- Carries one motor of a small folding quadcopter. Swings 121.3° by hand.
- Datum: hinge axis; x toward the motor; z up from the closed arm's underside.
- Body above: 9.6 mm bore, z 6.3 to 8.5. A 15 N ring spring, 12.6 mm across, fills z 5.5 to 6.3.
- Retainer at z 8.5: 1.4 mm screws at x ±3.1, 3.8 mm deep; keys 2.8 mm wide, within y ±2.6.
- Open stop: flat body face 5 mm from the axis, toward 212°.
- Motor at (92.5, -3.7): 15.6 mm base at z 3.9; M1.6 screws on a 5 mm radius at 100°, 220°, 340°; 17.6 mm bell turning from z 7.3.
- Closing plate below z 1.2: 1.4 mm screws at (4.2, -5.4), (30, -3.7), (66, -3.7). Only its seats rise higher: they meet the screw posts at z 2.1, in 5.2 mm cups up to z 3, and the underside of the motor's seat at z 2.7.
- Light board, 16.4 x 6 mm, at (52, -3.7), z 2.4 to 3.2; holes 1.3 mm, 13.4 apart.
- Five wires, up to 0.8 mm, leave through the hinge.
- Load: 0.86 N upward, 12 mN m.
- 100,000 a year.

The arm must be stiff, carry wires inside and turn freely at one end. I mould it in ABS as a channel open below, so wires and light board are laid in before the plate closes it.

Thrust bends it most at the hinge, 0.86 x 92.5 = 80 N mm. The beam is therefore 14 mm wide there and tapers to about 10 mm. Its side walls are 2.4 mm thick out to x = 22 and thin to 1.2 mm by x = 43.

The journal is 9.4 mm across and 3 mm long, with 0.1 mm play a side. A 3 x 6.8 mm slot through it takes the retainer's two keys, with the wires between them. A flat heel, 5 mm from the axis, meets the open stop squarely.

The motor sits in a 16.4 mm recess, 3.1 mm deep, which leaves 0.3 mm between the arm's top at z 7 and the turning bell. Screw posts are 3.2 mm across with 1.1 mm pilot holes. Two pins locate the light board.

The model, in CadQuery:

```python
"""Front left arm."""

import math
import cadquery as cq

WALL = 1.2
DRAFT = 0.6  # degrees on ribs, bosses and deep walls
LEAN = 1  # degrees on shallow walls
PLAY = 0.1  # a side, in journals and nests
SCREW_D = 1.4
SHORT_SCREW = 4
PILOT_D = 1.1
BOSS_D = 3.2
TIP_ROOM = 0.6  # under a screw's tip
SWEEP, LENGTH, OFFSET, ROOT_HALF, TIP_HALF, STEP = 32, 92.5, 3.7, 7, 4.7, 13
ARM_H, ROOT_H, ARM_BEVEL = 7, 5.5, 32
STEP_OUTER, STEP_KNEE, STEP_INNER = 2, -2, 5  # the raised back ends in a blunt point
EYE_R, HEEL, POD_R, POD_BLEND = 6.3, 5, 9.4, 5
GUSSET_U = 10  # the eye runs out into the inner flank, without a notch
ROOT_WALL, ROOT_U, EYE_WALL = 2.4, (22, 43), 1.8  # the side walls are thick where the moment is greatest, and thin out between these two places
JOURNAL_D, JOURNAL_H = 9.4, 3
KEYWAY = (6.8, 3)  # also the wires' way
SEAT_Z, COLLAR_R, SHAFT_HOLE, WIRE_GATE = 3.9, 8.2, 5, 4
WELL_TOP = 2.1
NEST_D = 5.2
COVER_SCREW_U = (4.2, 30, 66)
LIGHT_U, LIGHT_PINS, LIGHT_PIN_D = 52, 13.4, 1.2
LIGHT_BOARD_Z = 2.4
DISC_SCREW_R = 3.1
MOUNT_R = 5
MOUNT_D = 1.6
MOUNT_TURN = 20
SMALL_T = 0.8


def tan(degrees):
    return math.tan(math.radians(degrees))


def polar(r, degrees):
    return r * math.cos(math.radians(degrees)), r * math.sin(math.radians(degrees))


def rectangle(x0, x1, y0, y1, r=0):
    return [(x0, y0, r), (x1, y0, r), (x1, y1, r), (x0, y1, r)]


def inside(outline, by):
    """An anticlockwise outline of (x, y, radius) corners with every side moved inward."""
    corners = []
    for before, here, after in zip(outline[-1:] + outline, outline, outline[1:] + outline[:1]):
        come = (cq.Vector(*here[:2]) - cq.Vector(*before[:2])).normalized()
        go = (cq.Vector(*after[:2]) - cq.Vector(*here[:2])).normalized()
        shift = cq.Vector(-come.y - go.y, come.x + go.x) * (by / (1 + come.dot(go)))
        radius = here[2] if len(here) > 2 else 0
        corners.append((here[0] + shift.x, here[1] + shift.y, radius and max(radius - math.copysign(1, come.cross(go).z) * by, 0)))
    return corners


def sketch(outline, z):
    wire = cq.Wire.makePolygon([cq.Vector(x, y, z) for x, y, *_ in outline], close=True)
    for x, y, *radius in outline:
        if any(radius):
            corner = min(wire.Vertices(), key=lambda v: (v.Center() - cq.Vector(x, y, z)).Length)
            wire = wire.fillet2D(radius[0], [corner])
    return wire


def prism(outline, z0, z1, lean):
    """The outline at z0 extended to z1, its sides leaning in by the draft angle."""
    end = inside(outline, abs(z1 - z0) * tan(lean))
    return cq.Workplane(obj=cq.Solid.makeLoft([sketch(outline, z0), sketch(end, z1)], True))


def cones(spots, d, z0, z1, lean=0):
    """Diameter d at z0, narrowing toward z1 by the draft angle."""
    way, high = cq.Vector(0, 0, math.copysign(1, z1 - z0)), abs(z1 - z0)
    solids = []
    for x, y in spots:
        foot = cq.Vector(x, y, z0)
        if lean:
            solids.append(cq.Solid.makeCone(d / 2, d / 2 - high * tan(lean), high, foot, way))
        else:
            solids.append(cq.Solid.makeCylinder(d / 2, high, foot, way))
    return cq.Workplane("XY").newObject(solids)


def bosses(spots, d, tip, root):
    """Drafted posts, of diameter d at their free end."""
    return cones(spots, d, tip, root, -DRAFT)


def cut_pilots(body, spots, mouth, floor):
    """Holes for thread-forming screws, with a lead-in."""
    lead_in = mouth + math.copysign(0.25, floor - mouth)
    return body.cut(cones(spots, PILOT_D, mouth, floor)).cut(cones(spots, SCREW_D + PLAY, mouth, lead_in, 45))


def half_width(u):
    return ROOT_HALF + (TIP_HALF - ROOT_HALF) * u / LENGTH


def flank(u, side):
    return u, OFFSET + side * half_width(u)


hinge = (0, 0)
pod = (LENGTH, OFFSET)  # the motor's axis

# The first stands beside the hinge, against the outer wall; the wires pass on its other side.
root_screw = (COVER_SCREW_U[0], flank(COVER_SCREW_U[0], 1)[1] - ROOT_WALL - NEST_D / 2 - 2 * PLAY)
beam_screws = [(u, OFFSET) for u in COVER_SCREW_U[1:]]
light_pins = [(LIGHT_U + side * LIGHT_PINS / 2, OFFSET) for side in (1, -1)]
motor_screws = [(LENGTH + x, OFFSET + y) for x, y in (polar(MOUNT_R, MOUNT_TURN + a) for a in (0, 120, 240))]


def beam():
    """The arm in plan: blended into the motor pod, with a heel that lies square to the body when it is open."""
    nx, ny = polar(1, 180 - SWEEP)
    taper = (TIP_HALF - ROOT_HALF) / LENGTH
    heel_u = (HEEL - ny * (OFFSET + ROOT_HALF)) / (nx + ny * taper)
    neck = LENGTH - POD_R - 0.5
    tip = [(LENGTH - 3, OFFSET + side * (POD_R - 1.4), 0) for side in (-1, 1)]
    gusset = [(*polar(EYE_R - 0.3, -60), 0), (*flank(GUSSET_U, -1), 0)]
    return [*gusset, (*flank(neck, -1), POD_BLEND), *tip, (*flank(neck, 1), POD_BLEND), (*flank(heel_u, 1), 1.6), (HEEL * nx, HEEL * ny, 0)]


def arm_back(depth):
    """The outline of the raised back."""
    end = LENGTH - POD_R + 2.5
    return inside([flank(STEP + STEP_INNER, -1), flank(end, -1), flank(end, 1), flank(STEP + STEP_OUTER, 1), (STEP - 0.8, OFFSET + STEP_KNEE)], depth)


def thick_walls():
    """What the root's thick side walls leave of the channel; further out it is wider than the arm."""
    walls = [(-EYE_R, ROOT_WALL), (ROOT_U[0], ROOT_WALL), (2 * ROOT_U[1] - ROOT_U[0], 2 * WALL - ROOT_WALL), (LENGTH + POD_R, -2 * POD_R)]
    sides = [[(u, OFFSET + side * (half_width(u) - wall)) for u, wall in walls] for side in (-1, 1)]
    return prism(sides[0] + sides[1][::-1], WALL, ARM_H, LEAN)


def arm_room():
    """The wire channel, and the room under the motor's seat."""
    roof = ROOT_H - WALL
    back = prism(arm_back(WALL + 2 * PLAY), roof, ARM_H - WALL, 15).intersect(thick_walls())
    gate = prism(rectangle(pod[0] - POD_R - 1, pod[0] - COLLAR_R + 1.8, pod[1] - WIRE_GATE / 2, pod[1] + WIRE_GATE / 2), WALL, ARM_H - WALL, LEAN)
    return (
        prism(inside(beam(), WALL), WALL, roof, LEAN)
        .intersect(thick_walls())
        .union(cones([hinge], 2 * (EYE_R - EYE_WALL), WALL, roof, LEAN))
        .union(back)
        .union(cones([pod], 2 * (POD_R - WALL), WALL, roof, LEAN))
        .cut(cones([pod], 2 * POD_R - 2 * PLAY, SEAT_Z - WALL, ARM_H))
        .union(gate)
    )


ceiling = ARM_H - WALL

# Beam, hinge eye and motor pod as one drafted body
shell = (
    prism(beam(), WALL, ROOT_H, LEAN)
    .union(cones([hinge], 2 * EYE_R, WALL, ROOT_H, LEAN))
    .union(cones([pod], 2 * POD_R, WALL, ROOT_H, LEAN))
    .union(prism(arm_back(0.15), ROOT_H, ARM_H, ARM_BEVEL))
    .union(cones([pod], 2 * (POD_R - (ROOT_H - WALL) * tan(LEAN)), ROOT_H, ARM_H, 8))
    .cut(cones([pod], 2 * COLLAR_R, ARM_H, SEAT_Z, LEAN))
    .cut(arm_room())  # all inside
    .cut(cones([pod], SHAFT_HOLE, WALL, ARM_H))
    .cut(cones(motor_screws, MOUNT_D + 2 * PLAY, WALL, ARM_H))
    .union(bosses([root_screw], BOSS_D, WELL_TOP, ROOT_H - WALL))
    .union(bosses(beam_screws, BOSS_D, WELL_TOP, ceiling))
)
shell = cut_pilots(shell, [root_screw, *beam_screws], WELL_TOP, WALL + SHORT_SCREW + TIP_ROOM)
shell = shell.union(bosses(light_pins, LIGHT_PIN_D + 1, LIGHT_BOARD_Z + SMALL_T, ceiling)).union(
    cones(light_pins, LIGHT_PIN_D, LIGHT_BOARD_Z + SMALL_T, LIGHT_BOARD_Z + PLAY, 5)
)

# A hinge journal with its lead-in
journal_end = ROOT_H + JOURNAL_H
shell = shell.union(cones([hinge], JOURNAL_D, ROOT_H, journal_end - 0.3)).union(
    cones([hinge], JOURNAL_D, journal_end - 0.3, journal_end, 45)
)

# The keyway and the two screw holes in the journal's end
through = ROOT_H - WALL - PLAY
key_y, key_x = KEYWAY
shell = shell.cut(prism(rectangle(-key_x / 2, key_x / 2, -key_y / 2, key_y / 2, r=0.8), journal_end, through, DRAFT))
shell = cut_pilots(shell, [(DISC_SCREW_R, 0), (-DISC_SCREW_R, 0)], journal_end, through)

result = shell.mirror("XZ")
```
